We need the inner half of the fork that holds one pivot of a robot's rear swing arm. Take the pivot axis as datum. A 16 mm pivot screw runs along it. The arm's bush, with a 24 mm flange and a 22 mm shim, bears on one face of your part, and a 24 mm washer on the other. The part joins a square steel tube, 30 x 30 x 2 mm with 3 mm corner radii, which runs parallel to the axis and level with it. The tube's near face is 28 mm from the axis. The worst load is 900 N across the axis in any direction, together with 650 N along the axis when the robot corners. It sits under the vehicle in road spray. We need 80 a year.

The sideways load decides this one. 650 N at 28 mm from the tube is 18.2 N m, and it bends a flat plate the weak way. At the tube the plate is 24 mm wide, which is all the flat that a 30 mm tube with 3 mm corners offers for a weld. With 6 mm thickness the section modulus is 144 mm³ and the stress 126 MPa. A 4 mm plate would see 284 MPa and yield. The 900 N in the plate's own plane adds only about 44 MPa.

The head is a circle of 18 mm radius, so the bush flange and the washer are fully backed. The hole is 16.2 mm for the 16 mm screw. From there the sides taper to the 24 mm foot.

It is a plain profile, so I cut it by laser from S235, which welds readily to the frame tube and is painted with it.

The model, in CadQuery:

```python
"""Swing lug."""

import cadquery as cq

SWING_LUG_T = 6
SWING_LUG_REACH = 28

reach = SWING_LUG_REACH
end_r = 18
hole = 16.2
t = SWING_LUG_T

base = cq.Workplane("XY", origin=(0, 0, -t / 2))

web = (
    base
    .polyline([(-end_r, 0), (-12, -reach), (12, -reach), (end_r, 0)])
    .close()
    .extrude(t)
)

plate = (
    base
    .circle(end_r)
    .extrude(t)
    .union(web)
    .faces(">Z")
    .workplane(origin=(0, 0, 0))
    .hole(hole)
)

result = plate
```
